The head of a delivery robot shows people a screen and speaks to them. This part is its front shell. Datum: middle of the head's foot; y forward, z up.
- The rear shell ends at y 26. Its outline is 190 mm wide and 209 mm high, with R45 top corners. It has M4 inserts, 8 mm long, at x ±55, z 183, with their faces at y 34; as drawn, its bosses for them end at y 27.
- Two posts, 15 mm square, stand at x ±50 with their front faces at y 12.5. M4 screws come through them from behind at z 41 and reach 7.5 mm further.
- Touch display: body 165 x 100 mm centred at z 115; cover glass 176 mm wide, from z 57 to 173, to be bonded on.
- Loudspeaker: 36 mm in diameter, 5.5 mm deep, at z 28.
- Cables enter from below. Fingers press the screen all day.
- 2,000 a year.

The screen wants a flat face, so this shell is a shallow tray, 20 mm deep with a 6 mm edge radius, moulded in PC-ABS with 2.5 mm walls. PC-ABS is tougher than plain ABS, which suits a part that is pressed and bumped.

The display's body drops through a 166 x 101 mm opening. Its glass overlaps that by 5 mm at the sides and 7.5 mm above and below, which is the bonding area and takes the fingers' push.

Two bosses, 11 mm long, hold melted-in M4 inserts, and an M4 male-female standoff, 20 mm long, reaches from each insert back to its post, so the lower screws enter from behind and none shows below the screen. Each standoff has an 8 mm stud for the insert and a thread at least 8 mm deep for the screw. The bosses are 8 mm across, with a 5 mm bore down to the face, so their walls are 1.5 mm thick where they meet the 2.5 mm face, which is the usual limit against sink marks. Bosses that reached all 31 mm to the posts, with draft inside and out, would have 3 mm walls there and would show. At the top, two wells let screws in from the front, with their floors on the rear shell's threads. As drawn, the rear shell's bosses end 7 mm short of these floors and hold only 1 mm of each insert, so the screws would pull the inserts out; those bosses must be lengthened to y 34 before the shells are made.

A ring 2 mm high centres the loudspeaker behind 21 holes of 3 mm. The foot is open for the cables.

The part in build123d (millimetres):

```python
"""Front head."""

import math
from build123d import *

CLEAR = {3: 3.4, 4: 4.5, 5: 5.5, 6: 6.6}  # ISO 273 medium clearance holes
INSERT_D = 5
DRAFT = 1
LEANS = math.tan(math.radians(DRAFT))
HOOP_DEPTH = 100
SHELL_WALL = 2.5
WELL_D = 9
NECK_X = 50
NECK_Y = 5
NECK_BAR = 15
HEAD_W = 190
HEAD_H = 209
HEAD_CORNER = 45
HEAD_EDGE = 6
HEAD_BACK, HUMP_BACK, NECK_BACK = 8, -40, -44
HEAD_SPLIT, HEAD_FRONT = 26, 46
HUMP_SIDE = [(35, HUMP_BACK, 165), (35, HUMP_BACK, 0), (83, HEAD_BACK, 156)]
HUMP = [[(0, HUMP_BACK, 0), (35, HUMP_BACK, 0), (35, HUMP_BACK, 165)], HUMP_SIDE,
        [(0, HUMP_BACK, 165), (35, HUMP_BACK, 165), (42, -6, 173)], [(35, HUMP_BACK, 165), (83, HEAD_BACK, 156), (42, -6, 173)]]
NECK = [[(0, NECK_BACK, 0), (34, NECK_BACK, 0), (34, NECK_BACK, 112)], [(34, NECK_BACK, 112), (34, NECK_BACK, 0), (88, HEAD_BACK, 0)],
        [(0, NECK_BACK, 112), (34, NECK_BACK, 112), (34, HUMP_BACK, 115)], [(34, NECK_BACK, 112), (85, HEAD_BACK, 84), (34, HUMP_BACK, 115)],
        [(34, NECK_BACK, 10), (34, NECK_BACK + 2, 0), (88, HEAD_BACK, 14)]]
CROWN = [[(0, -7, 172), (41, -7, 172), (27, 6, 203)], [(41, -7, 172), (78, HEAD_BACK, 175), (27, 6, 203)],
         [(0, 6, 203), (27, 6, 203), (27, 16, 205)], [(60, -12, 165), (60, -12, 0), (80, HEAD_BACK, 0)], [(0, 0, 150), (0, 1, 150), (1, 0, 150)]]
HEAD_SCREW_Z = 41
HEAD_STANDOFF = 20  # M4, from each lower insert to its post
BROW_SCREW, BROW_SEAT = (55, 183), 34
DISPLAY = (165, 100, 6)
DISPLAY_Z = 115
SPEAKER_D, SPEAKER_Z = 36, 28
UP = (Align.CENTER, Align.CENTER, Align.MIN)
CUT = Mode.SUBTRACT
TURNS = {"+Z": (0, 0, 0), "-Z": (180, 0, 0), "+X": (0, 90, 0), "-X": (0, -90, 0), "+Y": (-90, 0, 0), "-Y": (90, 0, 0)}


def facing(way, points):
    """Places at the points, with their own z along the way."""
    return [Location(tuple(p), TURNS[way]) for p in points]


def pair(*points):
    return [(s * p[0], *p[1:]) for s in (-1, 1) for p in points]


def across(y):
    """The upright plane at y; its normal points to -y."""
    return Plane.XZ.offset(-y)


def mirrored(half):
    return half + [(-x, z, r) for x, z, r in reversed(half)]


def rounded(corners, grow=0):
    """A polygon of (x, y, radius), anticlockwise, grown all round."""
    moved = []
    for before, (x, y, r), after in zip(corners[-1:] + corners, corners, corners[1:] + corners[:1]):
        a, b = Vector(x - before[0], y - before[1]).normalized(), Vector(after[0] - x, after[1] - y).normalized()
        out = Vector(a.Y + b.Y, -a.X - b.X) / (1 + a.dot(b))
        moved.append((Vector(x, y) + out * grow, r and r + grow * math.copysign(1, a.cross(b).Z)))
    with BuildSketch() as sketch:
        Polygon(*[p for p, _ in moved], align=None)
        for p, r in moved:
            if r:
                fillet(sketch.vertices().sort_by_distance(p)[0], r)
    return sketch.sketch


def drawn(corners, *rows):
    """An upright outline drawn along y through rows of (y, growth)."""
    with BuildPart() as body:
        loft([across(y) * rounded(corners, grow) for y, grow in rows], ruled=True)
    return body.part


HEAD_OUT = mirrored([(HEAD_W / 2, -40, 0), (HEAD_W / 2, HEAD_H, HEAD_CORNER)])


def faceted(facets, wall, radius):
    """The solid behind the facets and their mirror images, each set in by a wall; they meet in the radius."""
    with BuildPart() as body:
        with Locations((0, HEAD_BACK + 3 + wall / 2, -30)):
            Box(HEAD_W, HOOP_DEPTH, HEAD_H + 40, align=(Align.CENTER, Align.MAX, Align.MIN))
        for a, b, c in facets:
            out = (Vector(b) - Vector(a)).cross(Vector(c) - Vector(a))
            for s in (1, -1) if out.X else (1,):
                split(bisect_by=Plane((s * a[0], *a[1:]), z_dir=(s * out.X, out.Y, out.Z)).offset(-wall), keep=Keep.BOTTOM)
        if radius:
            fillet(body.edges().filter_by(lambda e: e.center().Y < HEAD_BACK + 3 and e.center().Z > -29), radius)
    return body.part


def head_half(end, wall=0, radius=0):
    """The head's rear (-1) or front (1) as a solid, or the room inside a wall."""
    face = HEAD_FRONT if end > 0 else HEAD_BACK
    with BuildPart() as body:
        add(drawn(HEAD_OUT, (HEAD_SPLIT - end * wall, -wall), (face - end * wall, -wall - 0.5)))
        fillet(body.edges().group_by(Axis.Y)[-(end > 0)].filter_by(lambda e: e.center().Z > 0), HEAD_EDGE - wall)
        if end < 0:
            for facets in (HUMP, NECK, CROWN):
                add(faceted(facets, wall, radius))
    return body.part


def head_foot(end):
    return Plane((0, HEAD_SPLIT, 0), z_dir=(0, -end * 0.7 * LEANS, 1))


GRILLE = [(x, z) for x in range(-12, 13, 6) for z in range(-12, 13, 6) if math.hypot(x, z) < 14]

inside, seat = HEAD_FRONT - SHELL_WALL, NECK_Y + NECK_BAR / 2 + HEAD_STANDOFF
with BuildPart() as shell:
    add(head_half(1))
    add(head_half(1, SHELL_WALL), mode=CUT)
    split(bisect_by=head_foot(1))
    with Locations(*facing("+Y", pair((NECK_X, seat, HEAD_SCREW_Z)))):
        Cone(3.9, 4, inside - seat + 1, align=UP)  # its wall is 1.5 at the face, against sink marks
        Cylinder(INSERT_D / 2, inside - seat, align=UP, mode=CUT)
    with Locations(*facing("+Y", pair((BROW_SCREW[0], BROW_SEAT, BROW_SCREW[1])))):
        Cone(WELL_D / 2 + 1.6, WELL_D / 2 + 1.9, inside - BROW_SEAT + 1, align=UP)
        Cylinder(CLEAR[4] / 2, SHELL_WALL, align=UP, mode=CUT)
        with Locations((0, 0, SHELL_WALL)):
            Cone(WELL_D / 2 - 0.2, WELL_D / 2, HEAD_FRONT - BROW_SEAT, align=UP, mode=CUT)
    with BuildSketch(across(inside)):  # ring that locates the loudspeaker
        with Locations((0, SPEAKER_Z)):
            Circle(SPEAKER_D / 2 + 1.7)
            Circle(SPEAKER_D / 2 + 0.2, mode=CUT)
    extrude(amount=2)
    with BuildSketch(across(inside)):
        with Locations((0, DISPLAY_Z)):
            RectangleRounded(DISPLAY[0] + 1, DISPLAY[1] + 1, 1)
        with Locations(*[(x, SPEAKER_Z + z) for x, z in GRILLE]):
            Circle(1.5)
    extrude(amount=-SHELL_WALL, mode=CUT)

result = shell.part
```
